- Closes one end of a robot gripper's frame and takes the thrust of its air cylinder.
- Datum: the cylinder's axis. The cylinder's 110 mm square cap has four M10 threads at ±44.5 mm both ways.
- Two beams, 60 mm wide, stand at ±170 mm and reach from +70 to −50 mm in height. Each end has M10 threads at +60 and −40 mm.
- A guide rail hangs under each beam, down to −72 mm, and stops 10 mm short of the beam's end.
- A sliding plate passes underneath at −90 mm. The heads of its M10 screws stand on top of it, up to −80 mm, and pass underneath too.
- Thrust: 4,712 N outward at every grip.
- Every gram counts against the robot's payload.
- 800 a year.

This is a flat beam in bending, so a laser-cut plate does the job. Its screw holes are drilled in a jig, so that all eight meet their threads, and it is anodised. The holes leave the screws 1 mm of play, so the frame is squared before they are tightened.

I use 6061-T6, 20 mm thick and 400 mm wide, flush with the beams' outer sides. The thrust enters at ±44.5 mm and leaves at ±170 mm: 2,356 N × 125.5 mm = 296 N m.

A 96 mm window behind the cylinder saves 0.39 kg. The plate left above and below it, 59 mm in all, then sees 75 MPa, even if the cylinder's stiff cap gives no help. That is under a third of yield. The window's edge stays 9 mm from the cylinder's screw holes. Two 40 mm holes at ±100 mm save a little more.

The lower edge lies at −78 mm. It covers the rails' ends and still clears the sliding plate by 12 mm and the screw heads on it by 2 mm.

The model, in build123d:

```python
"""End plate, drawn lying flat: x runs across the beams, y is the height, and z = 0 is the face on the beams. The cylinder's axis is at x = 0, y = -125."""

import math
from collections import namedtuple
from types import SimpleNamespace as Sizes
from build123d import *

CLEARANCE = {3: 3.4, 4: 4.5, 5: 5.5, 6: 6.6, 8: 9, 10: 11, 12: 13.5, 16: 17.5, 20: 22, 24: 26}
ADAPTER_H = 35
PLATE_T = 20
BEAM_W = 60
BEAM_H = 120
BEAM_Y = 170
BEAM_CHORD = 20
BEAM_TOP = -ADAPTER_H - PLATE_T
BEAM_BOTTOM, FRAME_W = BEAM_TOP - BEAM_H, 2 * BEAM_Y + BEAM_W
END_PLATE_Z, END_WINDOW_D, END_HOLE_D, END_HOLE_Y = (-203, -48), 96, 40, 100
CYLINDER = Sizes(bore=100, stroke=160, out=120, side=110, length=298, cap=36, holes=89, rod_d=25, stand=51, thread=20, thread_l=40, z=-125, newtons=4712)  # ISO 15552


def outline(points, plane=Plane.XY):
    """A polygon; a third number rounds that corner."""
    with BuildSketch(plane) as sketch:
        area = sum(a[0] * b[1] - a[1] * b[0] for a, b in zip(points, [*points[1:], points[0]]))
        Polygon(*[p[:2] for p in points[::1 if area > 0 else -1]], align=None)
        for x, y, *radius in points:
            if radius:
                fillet(sketch.vertices().sort_by_distance((x, y, 0))[0], radius[0])
    return sketch.sketch


def oblong(x0, x1, y0, y1, radius=0):
    return [(x, y, radius) if radius else (x, y) for x, y in ((x0, y0), (x1, y0), (x1, y1), (x0, y1))]


def prism(points, z0, z1, plane=Plane.XY, mode=Mode.ADD, taper=0):
    return extrude(outline(points, plane.offset(z0)), abs(z1 - z0), dir=plane.z_dir * math.copysign(1, z1 - z0), taper=taper, mode=mode)


def upright(x=0, y=0, z=0):
    return Plane((x, y, z), x_dir=(1, 0, 0), z_dir=(0, 0, 1))


def corners(width, height):
    return [(sx * width / 2, sy * height / 2) for sx, sy in ((1, 1), (-1, 1), (-1, -1), (1, -1))]


def pair(spacing):
    return [(-spacing / 2, 0), (spacing / 2, 0)]


Holes = namedtuple("Holes", "plane spots d depth m thread pitch", defaults=(0, 0, 0))
CENTRE = [(0, 0)]


def drill(*sets):
    for holes in sets:
        for d, depth in ((holes.d, holes.depth), (holes.m, holes.thread)):
            if d:
                with BuildSketch(holes.plane.offset(2 if holes.m else 0)) as mouths:
                    with Locations(*holes.spots):
                        Circle(d / 2)
                extrude(mouths.sketch, -depth - (2 if holes.m else 0), mode=Mode.SUBTRACT)


CHORD_Z = [BEAM_TOP - BEAM_CHORD / 2, BEAM_BOTTOM + BEAM_CHORD / 2]
END_SPOTS = [(side * BEAM_Y, z) for side in (-1, 1) for z in CHORD_Z]
CYLINDER_SPOTS = [(y, CYLINDER.z + z) for y, z in corners(CYLINDER.holes, CYLINDER.holes)]
END_PLATE_HOLES = [Holes(upright(z=PLATE_T), END_SPOTS + CYLINDER_SPOTS, CLEARANCE[10], PLATE_T)]

with BuildPart() as plate:
    prism(oblong(-FRAME_W / 2, FRAME_W / 2, *END_PLATE_Z, 8), 0, PLATE_T)
    top = upright(0, CYLINDER.z, PLATE_T)
    drill(Holes(top, CENTRE, END_WINDOW_D, PLATE_T), Holes(top, pair(2 * END_HOLE_Y), END_HOLE_D, PLATE_T), *END_PLATE_HOLES)

result = plate.part
```
